- Encloses the rear of a wheel motor on an outdoor rover and holds its cable socket. Six a year.
- Datum: the ends of two posts on the motor's brake, with M3 threads on a 38 mm circle. Distances run toward the wheel.
- An encoder, 30 mm in diameter, fills the first 7 mm; the brake, 46 mm, reaches to 32 mm; the motor, 52 mm, goes on from there.
- A fixed sleeve, 60 mm outside, begins at 51 mm. That distance can vary by just over half a millimetre.
- An aluminium ring, 60 mm in diameter, lies under the screw heads.
- The socket has an M16 x 1.5 thread 8 mm long and a lock nut 20 mm across flats and 3 mm thick. It points square to the motor's axis, and its plug is pulled by hand.
- Grass, splashes and small stones.

A round can would be easy to turn, but a socket on its side, with a nut that nobody can reach once the cover is on, is not. Printed in PA12 powder, can and socket boss are one piece, and six a year would never pay for a mould.

The nut lies in a hexagonal pocket inside the boss, which keeps it from turning while the socket is screwed in from outside. The boss is 29 mm in diameter, and a 3.5 mm floor remains between nut and socket. A raised band, 14 mm wide, thickens the wall there.

The end wall seats on the brake's posts, so the screws clamp solid metal through 3 mm of nylon. The mouth stops 0.6 mm short of the sleeve; if it touched first, the screws would bend the cover. Inside the mouth a ring of 52.4 mm centres it on the motor. The walls are 3 mm.

Left open, the 0.6 mm slit keeps out grass and stones but not splashes: it runs all round, the gap between ring and motor behind it is 0.2 mm, and water that creeps through to the brake and encoder finds no drain. So once the cover is screwed on, and before the plug goes in, the slit is closed with a bead of neutral-cure silicone, 5 mm wide and 2 mm high, on degreased surfaces. The bead lies over the slit and isn't wiped flush, because the sleeve's distance can leave a slit of less than 0.1 mm, which silicone wouldn't fill. It cures for a day before the rover gets wet, and stays too soft to bend the cover. It is cut when the cover comes off, and laid anew afterwards.

CAD program (build123d, mm):

```python
"""Motor cover. z = 0 is the gearbox's face at the wheel end, +z points to the wheel, and the brake's posts end at z = -138."""

from collections import namedtuple
from math import cos, radians, sin, tan
from build123d import *

UP = (0, 0, 1)
DOWN = (0, 0, -1)
ON = (Align.CENTER, Align.CENTER, Align.MIN)
PITCH = {3: 0.5, 4: 0.7, 5: 0.8, 6: 1, 8: 1.25, 10: 1.5, 16: 1.5}  # ISO coarse; M16 x 1.5 for the sockets
CLEAR = {3: 3.4, 4: 4.5, 5: 5.5, 6: 6.6, 8: 9}
LEAD_IN = 0.5


def polar(length, angle, start=(0, 0)):
    return start[0] + length * cos(radians(angle)), start[1] + length * sin(radians(angle))


def ring_of(count, diameter, first=45):
    return [polar(diameter / 2, first + k * 360 / count) for k in range(count)]


SOCKET_D = 16
SOCKET_FLATS = 20
MOTOR_D = 52
GEARBOX_L = 58
MOTOR_L = 48
BRAKE_L = 25
ENCODER_L = 7
MOTOR_END = GEARBOX_L + MOTOR_L + BRAKE_L + ENCODER_L
COVER_SCREWS = ring_of(2, 38, 0)
SLEEVE_D = 60
SLEEVE_BORE = 53
SLEEVE_BACK = 87
COVER_T, COVER_SOCKET_Z, COVER_SOCKET_R = 3, -122, 35
COVER_GAP = 0.6  # the cover seats on the brake, and stays clear of the sleeve however the lengths add up; a bead of silicone over the slit keeps water out
COVER_NUT_R = 31.5  # the socket's lock nut lies in a hexagon pocket inside the cover
Bore = namedtuple("Bore", "at along d depth kind blind")


def holes(points, z, d, depth, kind="drill", blind=False):
    """Holes down from the face at height z; kind is drill, ream or tap."""
    return [Bore((x, y, z), DOWN, d, depth, kind, blind) for x, y in points]


def pilot(bore):
    """Diameter and full depth of the drill that goes before the tap or reamer."""
    if bore.kind == "tap":
        return round(bore.d - PITCH[bore.d], 2), bore.depth + 3 * PITCH[bore.d] * bore.blind
    if bore.kind == "ream":
        return round(bore.d - (0.1 if bore.blind else 0.2), 1), bore.depth + bore.blind
    return bore.d, bore.depth


def drill(bores):
    """Cuts the holes into the part being built; blind ones end in the drill's point."""
    for kind in dict.fromkeys(b[2:] for b in bores):
        same = [b for b in bores if b[2:] == kind]
        d, depth = pilot(same[0])
        mouths = [Plane(b.at, z_dir=b.along) for b in same]
        with Locations(*mouths):
            Cylinder(same[0].d / 2, same[0].depth, align=ON, mode=Mode.SUBTRACT)
            if same[0].blind:
                Cylinder(d / 2, depth, align=ON, mode=Mode.SUBTRACT)
        if same[0].blind:
            with Locations(*[m.offset(depth) for m in mouths]):
                Cone(d / 2, 0, d / 2 / tan(radians(59)), align=ON, mode=Mode.SUBTRACT)


def outline(corners):
    """A polygon through (x, y) or (x, y, corner radius)."""
    if sum(a[0] * b[1] - b[0] * a[1] for a, b in zip(corners, [*corners[1:], corners[0]])) < 0:
        corners = corners[::-1]
    with BuildSketch() as shape:
        Polygon(*[c[:2] for c in corners], align=None)
        for x, y, r in [c for c in corners if len(c) == 3]:
            fillet(shape.vertices().sort_by_distance((x, y, 0))[0], r)
    return shape.sketch


def peg(d, length, at=(0, 0, 0), along=UP, mode=Mode.ADD):
    with Locations(Plane(at, z_dir=along)):
        Cylinder(d / 2, length, align=ON, mode=mode)


def steps(start, *lengths, inside=False):
    """A lathe profile of (radius, z) from (diameter, end z) steps, with a lead-in on each outer corner."""
    sign, points, z = -1 if inside else 1, [], start
    for k, (d, end) in enumerate(lengths):
        r = d / 2
        before = lengths[k - 1][0] / 2 if k else r - sign * 9
        after = lengths[k + 1][0] / 2 if k + 1 < len(lengths) else r - sign * 9
        points += [(r - sign * LEAD_IN, z), (r, z + LEAD_IN)] if sign * (r - before) > 1.2 else [(r, z)]
        points += [(r, end - LEAD_IN), (r - sign * LEAD_IN, end)] if sign * (r - after) > 1.2 else [(r, end)]
        z = end
    return points


def turn(outside, inside=None, mode=Mode.ADD):
    """Revolves the section between two profiles in the part being built."""
    inside = inside or [(0, outside[0][1]), (0, outside[-1][1])]
    revolve(Plane.XZ * outline([*outside, *inside[::-1]]), Axis.Z, mode=mode)


COVER_END, COVER_MOUTH = -MOTOR_END - COVER_T, -SLEEVE_BACK - COVER_GAP

with BuildPart() as cover:
    peg(SLEEVE_D, COVER_MOUTH - COVER_END, (0, 0, COVER_END))
    peg(SOCKET_D + 13, COVER_SOCKET_R, (0, 0, COVER_SOCKET_Z), (0, 1, 0))
    peg(SLEEVE_D + 3, 14, (0, 0, COVER_SOCKET_Z - 7))
    peg(SLEEVE_BORE + 1, MOTOR_END, (0, 0, -MOTOR_END), mode=Mode.SUBTRACT)
    turn([(SLEEVE_D / 2 - 1, -SLEEVE_BACK - 10), (SLEEVE_D / 2 - 1, COVER_MOUTH)], steps(-SLEEVE_BACK - 10, (MOTOR_D + 0.4, COVER_MOUTH), inside=True))
    drill(holes(COVER_SCREWS, -MOTOR_END, CLEAR[3], COVER_T))
    peg(SOCKET_D + 0.5, COVER_SOCKET_R, (0, 0, COVER_SOCKET_Z), (0, 1, 0), Mode.SUBTRACT)
    with BuildSketch(Plane((0, 0, COVER_SOCKET_Z), z_dir=(0, 1, 0))):
        RegularPolygon(SOCKET_FLATS / 2 + 0.2, 6, major_radius=False)
    extrude(amount=COVER_NUT_R, mode=Mode.SUBTRACT)

result = cover.part
```
